A robot has a charging or data socket behind each flank of its plastic nose. This part fills the opening round the socket and holds it. Dimensions are in mm from the middle of the opening, along the flank and up.

- The skin is 3 thick, with an opening 84 x 42 and 7 mm corners.
- The socket's body is 80 x 38, with its mouth, 28 x 24, centred at (16, 0).
- The socket has M4 threads, 6 deep, at (-33, ±12). Its screws are M4 x 16 and enter from outside.
- The socket's face must lie at least 10 below the skin's outer surface, out of the way of knocks.
- Plugging in pushes the part inwards, and pulling the plug draws it outwards.
- It sees sun and rain. We need 200 a year.

I print it in ASA, which matches the outdoor duty and needs no tool for 200 pieces a year.

The front, 83.2 x 41.2 mm, fills the opening with 0.4 mm all round and sits flush with the 3 mm skin. Behind it a 94 x 47 mm flange is bonded to the skin's inner face. A pull on the plug presses this flange against the skin. The flange is also the flat base for printing.

The part is 12 mm deep in all, so the socket lies 2 mm deeper than asked. An M4 x 16 screw then reaches 4 mm into the socket's 6 mm thread without bottoming.

The part's mouth is 44 x 32 mm, which leaves 8 mm on each side of the socket's mouth and 4 mm above and below it.

CAD program (CadQuery, mm):

```python
"""Shoulder insert."""

import cadquery as cq

SKIN = 3
PORT_W = 84
PORT_H = 42
PORT_R = 7
PORT_SCREWS = [(-33, -12), (-33, 12)]
CLEAR = {2.5: 2.9, 3: 3.4, 4: 4.5, 5: 5.5, 6: 6.6, 8: 8.4, 10: 10.2}

PORT_OPENING, PORT_DEPTH = (16, 44, 32), 12  # its middle along the insert, width, height

at, w, h = PORT_OPENING
plug = (
    cq.Workplane("XY")
    .rect(PORT_W - 0.8, PORT_H - 0.8)
    .extrude(-SKIN)
    .edges("|Z")
    .fillet(PORT_R - 0.4)
)
flange = (  # the flange that is bonded behind the shell
    cq.Workplane("XY", origin=(-2, 0, -SKIN))
    .rect(PORT_W + 10, PORT_H + 5)
    .extrude(SKIN - PORT_DEPTH)
    .edges("|Z")
    .fillet(4)
)
opening = (
    cq.Workplane("XY", origin=(at, 0, 0))
    .rect(w, h)
    .extrude(-PORT_DEPTH)
    .edges("|Z")
    .fillet(3)
)

result = (
    plug.union(flange)
    .cut(opening)
    .faces(">Z")
    .workplane(origin=(0, 0, 0))
    .pushPoints(PORT_SCREWS)
    .hole(CLEAR[4], PORT_DEPTH)
)
```
